- Holds one rack of microscope slides in running tap water, in an automatic stainer.
- Datum: middle of its deck slot, on the deck's top face; x along the slot, z up.
- Slot 114 x 41.5 mm in a 2 mm deck; the vessel hangs in it. Neighbouring stations leave 45.9 mm for the rim's width.
- Rack: body 100 x 29, foot at z -89.5. It hangs by a 5 mm bar along x, axis at z 6.5, which crosses both ends of the vessel.
- Two clips hold the vessel down. Their undersides are at z 3, over both long sides, within 12 mm of the middle.
- Water: 1 l/min through a G1/8 elbow from below, at x -30. The elbow needs 14.7 mm above a basin floor at z -112.7. Used water must leave below the deck, into that basin.
- Loads: 0.4 kg rack and the water. Alcohol, xylene and dye residues, 10 to 40 °C.
- Two per machine, 300 a year. Tooling for the whole machine may cost 30,000 euro.

At 93 mm deep and only 40 mm wide, a vacuum-formed vessel would thin badly towards its floor. I mould it in PP with 2 mm walls.

- The body is 112.5 x 40 mm, 0.75 mm clear of the slot all round. A collar 117 x 44.5 mm rests on the deck.
- Draft is 1°. The inside still measures 105 x 32.7 mm at the floor, which leaves 2.6 and 1.9 mm beside the rack, and 1.5 mm under it.
- Notches in the collar's ends have their floor at z 4, which puts the 5 mm bar's axis at 6.5. Their sloping sides guide it in.
- The collar's long sides are cut down to z 3, where the clips bear.
- The overflow is a slot 80 x 9 mm in one side, from z -12.5 to -3.5, so water leaves under the deck. At 1 l/min it stands about 2.5 mm over the sill's 71 mm flat (Q = 1.84 L h^1.5).
- A 4 mm boss under the floor gives the G1/8 thread 6 mm of length.

CAD program (FreeCAD, mm):

```python
"""Rinse vessel."""

import math

import FreeCAD as App
import Part
from FreeCAD import Vector

CLIP_RISE = 3
VESSEL, VESSEL_WALL, COLLAR, COLLAR_H = (112.5, 40), 2, (117, 44.5), 10
VESSEL_DEPTH = 93
FEED_X = -30
FEED_BOSS = 4
G18 = 9.73
OVERFLOW, OVERFLOW_Z, VEE_Z = (80, 9), -8, 4


def rounded_rectangle(length, width, radius, z):
    x, y = length / 2, width / 2
    cx, cy = x - radius, y - radius
    up = Vector(0, 0, 1)
    return Part.Wire([
        Part.makeLine(Vector(x, -cy, z), Vector(x, cy, z)),
        Part.makeCircle(radius, Vector(cx, cy, z), up, 0, 90),
        Part.makeLine(Vector(cx, y, z), Vector(-cx, y, z)),
        Part.makeCircle(radius, Vector(-cx, cy, z), up, 90, 180),
        Part.makeLine(Vector(-x, cy, z), Vector(-x, -cy, z)),
        Part.makeCircle(radius, Vector(-cx, -cy, z), up, 180, 270),
        Part.makeLine(Vector(-cx, -y, z), Vector(cx, -y, z)),
        Part.makeCircle(radius, Vector(cx, -cy, z), up, 270, 360),
    ])


def tapered_block(length, width, radius, top, depth):
    """A rounded block that narrows by 1 degree a side from its top down."""
    draft = depth * math.tan(math.radians(1))
    return Part.makeLoft([
        rounded_rectangle(length, width, radius, top),
        rounded_rectangle(length - 2 * draft, width - 2 * draft, radius - draft, top - depth),
    ], True, True)


def vessel_body(inset):
    body = tapered_block(VESSEL[0] - 2 * inset, VESSEL[1] - 2 * inset, 5 - inset,
                         inset, VESSEL_DEPTH)
    bottom = inset - VESSEL_DEPTH
    body = body.makeFillet(3 - inset, [e for e in body.Edges if e.CenterOfMass.z < bottom + 0.1])
    collar = tapered_block(COLLAR[0] - 2 * inset, COLLAR[1] - 2 * inset, 3 - inset,
                           COLLAR_H, COLLAR_H - inset)
    return body.fuse(collar).removeSplitter()


def vessel_notches():
    """The low sides of the collar, and the vees that take a rack's bar."""
    sides = [(-35, CLIP_RISE), (33, CLIP_RISE), (37, COLLAR_H), (-39, COLLAR_H), (-35, CLIP_RISE)]
    sides = Part.Face(Part.makePolygon([Vector(x, -COLLAR[1], z) for x, z in sides]))
    sides = sides.extrude(Vector(0, 2 * COLLAR[1], 0))
    vees = [(-1.5, VEE_Z), (1.5, VEE_Z), (8, COLLAR_H), (-8, COLLAR_H), (-1.5, VEE_Z)]
    vees = Part.Face(Part.makePolygon([Vector(-COLLAR[0], y, z) for y, z in vees]))
    vees = vees.extrude(Vector(2 * COLLAR[0], 0, 0))
    return sides.fuse(vees).removeSplitter()


def overflow_slot():
    r = OVERFLOW[1] / 2
    x = OVERFLOW[0] / 2 - r
    low, high = OVERFLOW_Z - r, OVERFLOW_Z + r
    outline = Part.Wire([
        Part.makeLine(Vector(-x, 0, low), Vector(x, 0, low)),
        Part.Arc(Vector(x, 0, low), Vector(x + r, 0, OVERFLOW_Z), Vector(x, 0, high)).toShape(),
        Part.makeLine(Vector(x, 0, high), Vector(-x, 0, high)),
        Part.Arc(Vector(-x, 0, high), Vector(-x - r, 0, OVERFLOW_Z), Vector(-x, 0, low)).toShape(),
    ])
    return Part.Face(outline).extrude(Vector(0, VESSEL[1], 0))


feed_base = Vector(FEED_X, 0, -VESSEL_DEPTH - FEED_BOSS)

vessel = vessel_body(0)
vessel = vessel.fuse(Part.makeCone(7.9, 8, FEED_BOSS, feed_base)).removeSplitter()
vessel = vessel.cut(vessel_body(VESSEL_WALL)).cut(vessel_notches())
vessel = vessel.cut(Part.makeCylinder(G18 / 2, VESSEL_DEPTH + FEED_BOSS, feed_base))
vessel = vessel.cut(overflow_slot())

result = vessel.removeSplitter()
Part.show(result)
```
